A box is wanted for the spring mechanism of a cabinet switch. Datum: handle shaft at x = y = 0, mounting plate at z = 0; x right, y up.

- Two feet, 2.5 mm thick, lie under it, held by M3 screws at x −11.5, y ±33 and ±44.
- A crank turns at the back on an 8 mm journal, on the shaft's axis.
- Two 5 mm pins stand at y ±45.5. A spring pushes each outward with up to 509 N at z = 13.5. A front plate holds their other ends at z = 65.
- An output wheel, with a 25 mm journal at z = 37, drives the poles, which start at x = 19. Its gear's back is at x = 17.3.
- Other gears and jaws sweep radius 16 round the shaft.
- Two M5 tie rods pull the poles on, at y ±44, z 43.
- A slider leaves to the right at y −38.8 to −42.2, z 57.5 to 62.5. Its spring, 6 mm across, bears on the inside of the right wall at y −35, z 61.

Up to 59 mm of width is free. 20,000 a year.

The springs push the pins apart with 509 N, and one sheet between the pins can carry that as plain tension. So the case is a box folded from 1.5 mm DC01, open at the front for assembly, and zinc plated.

The back takes most of each pin's load: 509 × 51.5 / 61.75 = 424 N. On 5 × 1.5 mm this is 57 MPa, which mild steel bears easily. The pins' 5.1 mm holes end only 0.45 mm short of the bends, and would be pulled oval if they were punched in the flat sheet. So they are drilled from behind after folding and before plating, in a jig that locates on the crank's hole. This costs one more operation on each case.

Punched holes serve as bearings: 8.3 mm for the crank and 25.3 mm for the wheel. The box is 37 mm wide, which leaves 0.5 mm beside the turning jaws on the left and 0.2 mm behind the gear on the right.

For the feet, M3 collars are drawn inward. They give 2.8 mm of thread, where the bare sheet would hold only three turns. Two 6.4 mm holes in the right wall take clinch nuts for the tie rods. The slider's slot is open to the front, so the slider can drop in from there. Notches and windows in the walls hold the front plate.

The part in CadQuery (millimetres):

```python
"""Case."""

import math

import cadquery as cq

AXIS = 37  # output wheel's axis off the mounting plate
FOOT_T = 2.5
TIE_X = 6
TIE_Y = 44
SHAFT_X = -19
CASE_W, CASE_Y, CASE_D, CASE_T, CASE_R, FRONT_T = 37, 51, 68, 1.5, 1, 2.5
LEFT = -CASE_W - SHAFT_X
RIGHT = -SHAFT_X
RIM = CASE_D - FRONT_T
SNAP_X = 7.5
SNAP_W = 6
SNAP_Z = 55.5
SIDE_SNAP_Y, SIDE_SNAP_W = 14, 10  # the front's catches, on both sides of the handle shaft
SIDE_TENON_W, END_TENON_X, END_TENON_W, RIB_Z = 12, -9, 6, 62.8  # the front's tenons lie in notches of the walls
FOOT_X = -11.5
FOOT_SCREWS = (33, 44)
THREAD_H = 1.3
WHEEL_JOURNAL = 12.5
CRANK_JOURNAL = 4
PIN_D = 5
SEAT_Y = 45.5
SLIDER_Z = 59.5
SLIDER_T = 3
SLIDER_Y = (38.8, 42.2, 45.2)
SLIDER_RIB = 2
SLIDER_SPRING_AT, SPRING_PEG = (2, -35, SLIDER_Z + SLIDER_T / 2), (4, 0.8)


def mirrored(*corners):
    """The corners of a right half, followed by those of the left."""
    return [*corners, *[(-c[0], c[1]) for c in reversed(corners)]]


def elbow(plane, x, y, r, t, sx, sy):
    """The section of a right-angle bend about (x, y), in the quadrant (sx, sy)."""
    outer, c = r + t, math.sqrt(0.5)
    return (
        plane.moveTo(x + sx * r, y)
        .lineTo(x + sx * outer, y)
        .threePointArc((x + sx * outer * c, y + sy * outer * c), (x, y + sy * outer))
        .lineTo(x, y + sy * r)
        .threePointArc((x + sx * r * c, y + sy * r * c), (x + sx * r, y))
        .close()
    )


def across(x):
    """A workplane facing +x, with y and z as its axes."""
    return cq.Workplane("YZ", origin=(x, 0, 0))


bend = CASE_T + CASE_R
x0, x1, y, z = LEFT + bend, RIGHT - bend, CASE_Y - bend, FOOT_T + bend

case = (
    cq.Workplane("XY", origin=(0, 0, FOOT_T))
    .moveTo((x0 + x1) / 2, 0)
    .rect(x1 - x0, 2 * y)
    .moveTo(0, 0)
    .circle(CRANK_JOURNAL + 0.15)
    .pushPoints([(0, SEAT_Y), (0, -SEAT_Y)])  # seat pins: drilled after folding, as the bends are too near for punching
    .circle(PIN_D / 2 + 0.05)
    .extrude(CASE_T)
)
for x, s in ((x0, -1), (x1, 1)):
    case = case.union(elbow(cq.Workplane("XZ"), x, z, CASE_R, CASE_T, s, -1).extrude(y, both=True))
for s in (1, -1):
    case = case.union(elbow(across(x0), s * y, z, CASE_R, CASE_T, s, -1).extrude(x1 - x0))

# sides
side = (
    across(LEFT)
    .polyline(mirrored(
        (y, z), (y, z + 1.5), (CASE_Y, z + 4), (CASE_Y, RIM),
        (SIDE_TENON_W / 2 + 0.1, RIM), (SIDE_TENON_W / 2 + 0.1, RIB_Z - 0.2),
    ))
    .close()
    .pushPoints([(SIDE_SNAP_Y, SNAP_Z - 1.5), (-SIDE_SNAP_Y, SNAP_Z - 1.5)])
    .rect(SIDE_SNAP_W + 0.6, 3)
    .extrude(CASE_T)
)
case = case.union(side).union(side.translate((RIGHT - CASE_T - LEFT, 0, 0)))

# top and bottom
end = (
    cq.Workplane("XZ", origin=(0, CASE_Y, 0))
    .polyline([
        (x1, z), (x1, z + 1.5), (x1 + 0.7, z + 4), (x1 + 0.7, CASE_D),
        (END_TENON_X + END_TENON_W / 2 + 0.1, CASE_D), (END_TENON_X + END_TENON_W / 2 + 0.1, RIM - 0.1),
        (END_TENON_X - END_TENON_W / 2 - 0.1, RIM - 0.1), (END_TENON_X - END_TENON_W / 2 - 0.1, CASE_D),
        (x0 - 0.7, CASE_D), (x0 - 0.7, z + 4), (x0, z + 1.5), (x0, z),
    ])
    .close()
    .moveTo(SNAP_X, SNAP_Z - 1.5)
    .rect(SNAP_W + 0.6, 3)
    .extrude(CASE_T)
)
case = case.union(end).union(end.translate((0, CASE_T - 2 * CASE_Y, 0)))

# wheel bearing, clinch nut holes and slider slot
slot_z = SLIDER_Z - SLIDER_RIB - 0.2
case = case.cut(
    across(RIGHT)
    .moveTo(0, AXIS)
    .circle(WHEEL_JOURNAL + 0.15)
    .pushPoints([(TIE_Y, AXIS + TIE_X), (-TIE_Y, AXIS + TIE_X)])
    .circle(3.2)
    .moveTo(-(SLIDER_Y[0] + SLIDER_Y[1]) / 2, (slot_z + CASE_D) / 2)
    .rect(SLIDER_Y[1] - SLIDER_Y[0] + 0.4, CASE_D - slot_z)
    .extrude(-CASE_T)
)

# round seat, pressed 0.5 mm out of the left wall; unused with the poles on the right
case = case.union(across(LEFT - 0.5).moveTo(0, AXIS).circle(WHEEL_JOURNAL).extrude(1))
case = case.cut(across(LEFT + CASE_T).moveTo(0, AXIS).circle(WHEEL_JOURNAL).extrude(-0.5))

# peg for the slider's spring
case = case.union(
    across(RIGHT - CASE_T).moveTo(*SLIDER_SPRING_AT[1:]).circle(SPRING_PEG[0] / 2).extrude(-SPRING_PEG[1])
)
case = case.cut(
    across(RIGHT).moveTo(*SLIDER_SPRING_AT[1:]).circle(SPRING_PEG[0] / 2).extrude(-SPRING_PEG[1])
)

# M3 collars for the feet
feet = cq.Workplane("XY", origin=(0, 0, FOOT_T)).pushPoints(
    [(FOOT_X, s * foot_y) for foot_y in FOOT_SCREWS for s in (1, -1)]
)
case = case.union(feet.circle(1.5 + CASE_T / 2).extrude(CASE_T + THREAD_H))
case = case.cut(
    cq.Workplane("XY", origin=(0, 0, FOOT_T))
    .pushPoints([(FOOT_X, s * foot_y) for foot_y in FOOT_SCREWS for s in (1, -1)])
    .circle(1.5)
    .extrude(CASE_T + THREAD_H)
)

result = case
```
